A radiator cover has a two-piece shelf that needs holding up at the back, across its central seam. This piece stays on the wall when the cover is pulled forward for bleeding the radiator.

Work from the cover's centreline, the wall face and the shelf's underside. The shelf's rear edge stops 2 mm from the wall and arrives horizontally from the front. It can bridge 450 mm by itself from the side panels, whose inner faces are 827 mm from the centreline. Blocks under the seam begin 28 mm from the wall. The radiator needs clear air from 65 mm below the shelf downwards.

Someone may lean on the shelf with 250 N. Walls are plastered masonry; the buyer drills them for 6 mm plugs and 5 mm screws with 12 mm washer heads, and may mix up top and bottom. The carton takes 1000 mm. Expect dry heat, and 5,000 pieces a year at low cost.

The length follows from what the shelf can bridge: 2 x (827 - 450) = 754 mm, so I make it 760, which also fits the carton. Pine, moulded to section, crosscut and drilled in a jig, is cheap and stiff enough.

The section is 58 x 18 mm. That stays above the radiator's air space and 10 mm behind the seam blocks. Of the 18 mm, 2 mm lie behind the shelf and 3 mm go to a bevel, so 13 mm of flat top lies under the shelf.

The bevel runs along the front edge and lifts the shelf if it arrives slightly low. Both front edges have it, so the buyer cannot fit the piece upside down.

Three holes at 300 mm pitch lie on the centreline. At 6.5 mm they let the 6 mm drill through, so the piece is its own drilling guide, and the 12 mm washer heads still cover them.

The part in CadQuery (millimetres):

```python
"""Wall batten. The wall is at z = -FRAME_T. The shelf rides up a bevel as the cover is pushed home."""

import cadquery as cq

BOARD_W = 58  # the batten's height on the wall
FRAME_T = 18  # the batten's thickness, out from the wall
BATTEN_L, BATTEN_LEAD = 760, 3
BATTEN_SCREWS, BATTEN_PITCH, BATTEN_HOLE = 3, 300, 6.5

batten = (
    cq.Workplane("XY", origin=(0, 0, -FRAME_T))
    .box(BATTEN_L, BOARD_W, FRAME_T, centered=(True, True, False))
    .edges("|X and >Z")
    .chamfer(BATTEN_LEAD)
    .faces(">Z")
    .workplane(origin=(0, 0, 0))
    .rarray(BATTEN_PITCH, 1, BATTEN_SCREWS, 1)
    .hole(BATTEN_HOLE)
)

result = batten
```
